An upright 40 mm pin joins a cylinder to a gripping jaw, and this part carries one end of it. Measure along the pin from the cylinder's middle. The cylinder's eye ends at 22 mm and needs 2 mm of room. The jaw offers two supports, a rib from 68 to 80 mm and a plate from 145 to 165 mm; their holes will be cut to suit. At 186 mm the pin's head, 50 mm across, or a 54 mm lock ring must find a flat seat. Each end of the pin passes 99 kN sideways into the jaw, and 118 kN when the jaw is forced open until the cylinder's relief valve gives way. The jaw is welded, painted and used outdoors. The yearly need is 120.

Held only in the jaw's plates, the pin would bend to 99,000 × 144 / 6,283 = 2,270 MPa. So the part is a long sleeve that reaches in to the eye, from 24 to 186 mm. It is turned from S355 bar, which welds well.

- **Shank:** 64 mm in diameter. If all 99 kN acted at its tip, 44 mm inside the rib, the bending would be 99,000 × 44 / 21,700 = 201 MPa. With 118 kN it would be 239 MPa; S355 bar of this size yields at 325 MPa.
- **Collar:** 75 mm across. It stands on the plate's outer face and sets the depth; a 2 mm groove under it lets it seat.
- **Outer end:** it tapers to 60 mm, still wider than the lock ring.
- **Bore:** 40.2 mm, chamfered at both ends. The 0.2 mm of play allows for two parts being welded in line.

CAD program (OpenSCAD, mm):

```openscad
// Jaw boss. Its inner end lies on z = 0, which is 24 from the cylinder's middle; z runs outward along the pin.

$fn = 96;

PLATE_20 = 20;
SHIM = 2;  // at the jaw's pivot; each pack of 1 and 0.5 leaves is made up to suit the weldment, 0 to 4 thick, and is drawn as one leaf
BOSS_PLAY = 0.2;  // in lugs and bosses that are bored singly and welded on a mandrel
BIG_PIN = 40;
// chamfer of bores and pins; the groove at a shoulder
LEAD_IN = 1;
UNDERCUT = 2;
UNDERCUT_DEPTH = 0.8;
SMALL_GAP = 48;
LUG_BORE = BIG_PIN + BOSS_PLAY;
BUSH_FLANGE = 4.5;
THRUST_PLAY = 0.5;
CHEEK_TOP = 138;
BOSS_NECK = 60;
JAW_INSIDE = CHEEK_TOP + BUSH_FLANGE + THRUST_PLAY + SHIM;
JAW_HALF = JAW_INSIDE + PLATE_20;
JAW_BOSS = 64;
JAW_BOSS_COLLAR = 75;
JAW_BOSS_TOP = 186;

seat = JAW_HALF - SMALL_GAP / 2;
length = JAW_BOSS_TOP - SMALL_GAP / 2;
bore = LUG_BORE / 2;

// The profile of the groove under a shoulder at y = 0, which lets the shoulder seat.
module undercut(diameter) {
    floor_r = diameter / 2 - UNDERCUT_DEPTH;
    corner = 0.48 * UNDERCUT;
    hull() {
        for (y = [-UNDERCUT + corner, -corner])
            translate([floor_r + corner, y])
                circle(r = corner);
        translate([diameter / 2 + 0.5, -UNDERCUT])
            square([0.5, UNDERCUT]);
    }
}

// From the eye's end outward: the shank, the collar that stands on the plate, and its flare.
function collared_outside(size, collar, seat, length) =
    let (r = size / 2, rim = collar / 2, neck = BOSS_NECK / 2)
    [
        [r - LEAD_IN, 0],
        [r, LEAD_IN],
        [r, seat],
        [rim, seat],
        [rim, seat + 2],
        [neck, seat + 2 + rim - neck],
        [neck, length - LEAD_IN],
        [neck - LEAD_IN, length]
    ];

rotate_extrude()
    difference() {
        polygon(concat(
            collared_outside(JAW_BOSS, JAW_BOSS_COLLAR, seat, length),
            [
                [bore + LEAD_IN, length],
                [bore, length - LEAD_IN],
                [bore, LEAD_IN],
                [bore + LEAD_IN, 0]
            ]
        ));
        translate([0, seat])
            undercut(JAW_BOSS);
    }
```
